Each side of a 388 mm long linear module needs a cover that closes it from the wall to the slot in its top, and gives a dust strip an edge to lie on. Measured from the module's centreline and underside: the base's wall has its outer face at 49.5 and its top at 41, with a ledge at 31 that runs out to 52. It has two M3 threads at height 36, 177 mm either side of mid-length. The slot's edge is at 21, the strip lies at height 60 and reaches out to 27, and a magnet tape 3 x 1.2 mm must lie flush under it, centred at 24.2. A carriage passes below, with its screw heads at height 56. People will lean on it, say 100 N over a hand's width of 100 mm. We need 600 a year.

It is the same section from end to end, so it is extruded in 6063-T6, sawn to 388 mm, countersunk in a jig and anodised. The section is an angle. A 2.5 mm side stands on the ledge and overlaps the wall by 10 mm, and a 3 mm top reaches in to the slot. Its underside is at 57, which leaves 1 mm above the carriage's screw heads.

The top overhangs the side by 28.5 mm. A 100 N hand at its edge gives 100 × 28.5 / (100 × 2.5² / 6) = 27 MPa in the thinner side, which is low. But the cover is screwed only near its ends and can twist between them, so whether its edge then stays clear of the screw heads is to be tested.

A groove 3.2 wide and 1.2 deep takes the magnet tape flush with the surface, so the strip lies flat. Two countersunk M3 hold the cover from the side, where their heads don't stand out.

CAD program (CadQuery, mm):

```python
"""Y side cover."""

import cadquery as cq

CLEARANCE = {3: 3.4, 4: 4.5, 5: 5.5, 6: 6.6}
COUNTERSINK = {3: 6.72, 4: 8.96}
COVER_TOP, COVER_SIDE = 3, 2.5
SEAL_WIDTH, SEAL_THICK, SEAL_INSET = 3, 1.2, 3.2
length, half, height, seam, shoulder = 388, 52, 60, 31, 1
mouth = 21
Y_COVER_SCREW = (177, 36)

lip, under, seal = half - COVER_SIDE, height - COVER_TOP, mouth + SEAL_INSET
near, far = seal - SEAL_WIDTH / 2 - 0.1, seal + SEAL_WIDTH / 2 + 0.1

cover = (
    cq.Workplane("YZ")
    .polyline([
        (half, height), (far, height), (far, height - SEAL_THICK), (near, height - SEAL_THICK), (near, height),
        (mouth, height), (mouth, under), (lip, under), (lip, seam), (half, seam),
    ])
    .close()
    .extrude(length / 2, both=True)
)
cover = cover.edges("|X and >Y and >Z").fillet(shoulder)
cover = cover.edges(cq.selectors.NearestToPointSelector((0, lip, under))).fillet(1)
cover = cover.edges("(|X and <Y) or (|X and >Y and <Z)").fillet(0.5)

u, z = Y_COVER_SCREW
result = (
    cover.copyWorkplane(cq.Workplane("ZX", origin=(0, half, 0)))
    .pushPoints([(z, -u), (z, u)])
    .cskHole(CLEARANCE[3], COUNTERSINK[3], 90)
)
```
